The sign on a vending machine's roof spells its product in separate playful letters. This note covers the lower-case "t", used twice, so 2,400 a year.

Each letter is held from behind by two M3 screws through a 1.5 mm steel rail. The screws are 10 mm long and sit one above the other, 20 mm apart. The rail's top edge is 12 mm above the upper screw, and the letter should rise well above it, to about 80 mm over that screw. Sideways, neighbouring letters leave 18 mm to the left and 22 mm to the right of the screw line, and the two t's stand 39 mm apart.

It should look solid from the front and the side, in a coloured gloss. Expect a 30 N push or pull at the top when the machine is moved.

A thick, glossy letter with no visible fixing suggests 15 mm cast acrylic. Laser cutting follows the curved outline and leaves a polished edge, so there is no finishing and no mould.

The letter is 114 mm tall and 36 mm wide, from 16 mm left to 20 mm right of the screw line, which leaves 2 mm to the neighbours. Its sharp corners are rounded by 0.6 mm.

The stem is about 16 mm wide where the screws enter. A 30 N pull at the top acts 82 mm above the upper screw; over 16 x 15² / 6 = 600 mm³ that is 4 MPa, or about 5 with the hole, which is low for cast acrylic.

The screws reach 8.5 mm past the rail. The M3 threads are 9.5 mm deep and drilled to 11, so the front stays unbroken.

CAD program (FreeCAD, mm):

```python
"""Letter t, lying on its back: x runs from the screw line, y up from the letter's foot, which is 32 below the upper screw, and z from the rail's face to the front."""

import math

import FreeCAD as App
import Part
from FreeCAD import Vector

LETTER_T = 15
LETTERS = {
    "t": ([[(-10, 109), (-3, 110), (2, 114), (7, 108), (8, 95)], [(9, 81), (17, 77), (20, 64), (17, 53)], [(8, 51), (8, 24), (7, 5), (0, 0), (-7, 5), (-8, 27)], [(-7, 50), (-13, 52), (-16, 63)], [(-16, 77)], [(-8, 76)]], [(0, 32), (0, 12)]),
}
UP = Vector(0, 0, 1)
PITCH = {3: 0.5, 4: 0.7, 5: 0.8, 6: 1, 8: 1.25}


def holes(spots, d, depth):
    """Cutters for holes from the rail's face into the material."""
    return [Part.makeCylinder(d / 2, depth, Vector(x, y, 0), UP) for x, y in spots]


def tapped(spots, d, depth):
    """Blind threads, drilled three pitches deeper."""
    return holes(spots, d, depth) + holes(spots, d - PITCH[d], depth + 3 * PITCH[d])


def rounded(edges, r):
    """A closed wire of the edges, with an arc of radius r at every corner."""
    starts = [edge.FirstParameter for edge in edges]
    ends = [edge.LastParameter for edge in edges]
    arcs = []
    for i, before in enumerate(edges):
        j = (i + 1) % len(edges)
        after = edges[j]
        u, v = ends[i], starts[j]
        # The arc's centre lies on the side to which the outline turns
        side = math.copysign(r, before.tangentAt(u).cross(after.tangentAt(v)).z)
        # Move both ends of the arc until their normals meet in one centre
        for _ in range(30):
            t, w = before.tangentAt(u), after.tangentAt(v)
            centre = before.valueAt(u) + UP.cross(t) * side
            gap = after.valueAt(v) + UP.cross(w) * side - centre
            turn = t.cross(w).z
            u += gap.cross(w).z / turn / before.derivative1At(u).Length
            v += gap.cross(t).z / turn / after.derivative1At(v).Length
        middle = centre - UP.cross(t + w).normalize() * side
        arcs.append(Part.Arc(before.valueAt(u), middle, after.valueAt(v)).toShape())
        ends[i], starts[j] = u, v

    outline = []
    for edge, start, end, arc in zip(edges, starts, ends, arcs):
        outline += [edge.Curve.toShape(start, end), arc]
    return Part.Wire(outline)


name = "t"

strokes, screws = LETTERS[name]
edges = []
for stroke, after in zip(strokes, strokes[1:] + strokes[:1]):
    points = [Vector(x, y, 0) for x, y in stroke + after[:1]]
    if len(stroke) > 1:
        curve = Part.BSplineCurve()
        curve.interpolate(points)
    else:
        curve = Part.LineSegment(*points)
    edges.append(curve.toShape())

piece = Part.Face(rounded(edges, 0.6)).extrude(UP * LETTER_T)
piece = piece.cut(tapped(screws, 3, 9.5))

result = piece
Part.show(result)
```
